Each drive wheel of an indoor robot hangs on a swing arm, and the arm's pivot pin is held on both sides under the chassis floor. Design the piece that holds one end of the pin.

From the pivot's axis:
- The steel floor's underside is 119.9 mm above; the ground is 67 mm below.
- A second 12 mm pin, which stops the arm's droop, lies 93 mm toward the wheel and 6 mm lower. The pivot pin is also 12 mm.
- A castor sweeps to 29 mm ahead of the axis. Keep at least 35 mm above the ground.
- Both pins must run true through two of these pieces, 39 mm apart.

Loads on one piece, when the tyre scrubs at full thrust: up to 1,300 N fore and aft, 800 N up or down, and 175 N sideways. The droop stop takes about 340 N, shared by two.

Quantity: 240 a year.

Both pins sit in a single plate, so the arm's stop can't shift against its pivot. S235 welds straight to the floor, and a laser-cut flat needs no tooling.

The plate is 5 mm thick. Together, 1,300 N fore and aft and 800 N upright make 1,500 N, which on a 12 mm pin is 25 MPa of bearing pressure. The sideways push matters more. A window of 71 × 76 mm saves weight and leaves two webs 28 mm wide. At the top of their narrow part, 74 mm above the pin, 175 N makes 13 N m, or about 110 MPa if the front web takes it alone. Even with the other loads on top, that stays well under the yield of mild steel.

The front edge stands 18 mm ahead of the pivot, 11 mm short of the castor's sweep. The lower corners are rounded 14 mm, and the lowest edge is 45 mm above the ground.

Welding pulls plates out of line. The two 12 mm holes are therefore reamed through both plates of a pair after welding. The edges are tumbled first. The model shows the holes finished, so the laser must cut them smaller, at 10 mm. After welding, a guided drill opens them in line to 11.8 mm, and the reamer takes the rest.

The model, in FreeCAD:

```python
"""Pivot cheek, with its holes at their finished size.

x runs from the pivot's axis toward the wheel, y is the height above the ground, and z runs through the plate.
"""

import math
import FreeCAD as App
import Part
from FreeCAD import Vector

AXLE_Z = 125
FLOOR_Z = 187
ARM_L = 210
ARM_SLOPE = 16
ARM_HALF = 18
ARM_DROOP = 17  # down at the wheel; the foot of a 5 degree ramp lies 14 under the castors
PIN_D = 12
STOP_AT = 90
CHEEK_T = 5


def sin(a):
    return math.sin(math.radians(a))


def upright_edges(shape):
    return [e for e in shape.Edges if e.BoundBox.ZLength > CHEEK_T / 2]


PIVOT_Z = AXLE_Z - ARM_L * sin(ARM_SLOPE)
DROOP = ARM_SLOPE - math.degrees(math.asin(sin(ARM_SLOPE) - ARM_DROOP / ARM_L))
DROOP_STOP = App.Rotation(Vector(0, 0, 1), ARM_SLOPE - DROOP).multVec(
    Vector(STOP_AT, -ARM_HALF - PIN_D / 2, 0)
) + Vector(0, PIVOT_Z, 0)
CHEEK_HOLES = ((0, PIVOT_Z), (DROOP_STOP.x, DROOP_STOP.y))  # reamed in line after welding


def plate(outline, t, holes):
    """Flat stock with its holes, which are listed by diameter."""
    part = Part.Face(outline).extrude(Vector(0, 0, t))
    for d, points in holes.items():
        for x, y in points:
            part = part.cut(Part.makeCylinder(d / 2, t, Vector(x, y, 0)))
    return part


front, back = -18, DROOP_STOP.x + 16
outline = Part.makePolygon([
    Vector(front, FLOOR_Z, 0),
    Vector(front, PIVOT_Z - 18, 0),
    Vector(back, DROOP_STOP.y - 16, 0),
    Vector(back, FLOOR_Z, 0),
    Vector(front, FLOOR_Z, 0),
])
cheek = plate(outline, CHEEK_T, {PIN_D: CHEEK_HOLES})
lower_corners = sorted(upright_edges(cheek), key=lambda e: e.CenterOfMass.y)[:2]
cheek = cheek.makeFillet(14, lower_corners)

width, height = back - front - 56, FLOOR_Z - PIVOT_Z - 44
window = Part.makeBox(
    width, height, CHEEK_T,
    Vector((front + back - width) / 2, (FLOOR_Z + PIVOT_Z - height) / 2 - 4, 0),
)
window = window.makeFillet(20, upright_edges(window))

result = cheek.cut(window)
Part.show(result)
```
